You're designing the bone of a mannequin's waving arm, from the hub at the shoulder to the holder of its light baton. The upper arm measures 230 mm from the shoulder axis to the elbow's corner point; there the forearm turns by 104 degrees.

The hub has a 25.2 mm round socket from 22 to 62 mm off the shoulder axis, with an M5 cross bolt at 44 mm that lies in the plane of the swing. The forearm has to toe in by 5 degrees about the upper arm. The baton holder's 25.2 mm socket begins 85 mm past the corner point and takes 35 mm of your part; its M5 bolt sits at 103 mm, square to the elbow's plane. A 60 mm long foam ring fits on the upper arm from 104 mm.

A 3 mm lamp lead enters at 88 mm through a grommet for a 10 mm hole, on the side away from the body, and runs on inside to the holder. The arm must survive 44 N m at the shoulder. Keep it light. 400 a year.

A light arm with a lead inside calls for a tube: 25 x 1.5 mm aluminium, which fits both sockets. At 44 N m its weakest section, about 445 mm³ at the hub's cross bolt, sees at most 99 MPa, well within 6061-T6.

The bend radius is 50 mm on the centre line. The curve then takes 50 × tan 52° = 64 mm from each leg. The upper arm stays straight to 166 mm, just past the foam ring's end at 164, and the forearm is straight again before the holder begins at 85. A mandrel keeps the bore open for the lead. The outer wall stretches by 12.5 / 50 = 25 per cent, so the tube has to be bent soft and hardened to T6 afterwards.

The toe-in costs nothing: the hub's cross hole is drilled 5 degrees out of the elbow's plane. Both cross holes are 5.1 mm, close on the M5 bolts, so the forearm can't roll. The 10 mm lead hole lies at the tube's side, where the swing bends it least.

The model, in OpenSCAD:

```openscad
// Arm core.

$fn = 96;
eps = 0.01;

UPPER_ARM = 230;
ELBOW_BEND = 104;
ARM_TOE_IN = 5;
HUB_FLOOR = 22;
HUB_BOLT = 44;
CORE_D = 25;
CORE_WALL = 1.5;
CORE_R = 50;
CORE_END = 120;
LEAD_HOLE = 10;
LEAD_AT = 88;
ARM_PIN = 5.1;  // close holes for the cross bolts, which keep the forearm from rolling
HOLDER_BOLT = 103;

// Rod that runs along X to the origin and bends toward Y, longer by extra at both ends.
module bent_rod(first, bend, second, r, extra = 0) {
    tangent = CORE_R * tan(bend / 2);

    translate([-first - extra, 0, 0])
        rotate([0, 90, 0])
            cylinder(r = r, h = first + extra - tangent + eps);

    translate([-tangent, CORE_R, 0])
        rotate([0, 0, -90])
            rotate_extrude(angle = bend)
                translate([CORE_R, 0])
                    circle(r = r);

    rotate([0, 0, bend])
        translate([tangent - eps, 0, 0])
            rotate([0, 90, 0])
                cylinder(r = r, h = second + extra - tangent + eps);
}

module bent_tube(first, bend, second) {
    difference() {
        bent_rod(first, bend, second, CORE_D / 2);
        bent_rod(first, bend, second, CORE_D / 2 - CORE_WALL, extra = 1);
    }
}

// Drill from the +Z side of the tube through one or two walls.
module wall_hole(d, walls) {
    depth = CORE_D * walls / 2 + 1;
    translate([0, 0, CORE_D / 2 - depth])
        cylinder(d = d, h = depth + eps);
}

difference() {
    bent_tube(UPPER_ARM - HUB_FLOOR, ELBOW_BEND, CORE_END);

    // hub bolt, square to the hub rather than to the toed-in arm
    translate([HUB_BOLT - UPPER_ARM, 0, 0])
        rotate([-90 - ARM_TOE_IN, 0, 0])
            wall_hole(ARM_PIN, 2);

    // lead
    translate([LEAD_AT - UPPER_ARM, 0, 0])
        rotate([180, 0, 0])
            wall_hole(LEAD_HOLE, 1);

    // holder bolt
    rotate([0, 0, ELBOW_BEND])
        translate([HOLDER_BOLT, 0, 0])
            wall_hole(ARM_PIN, 2);
}
```
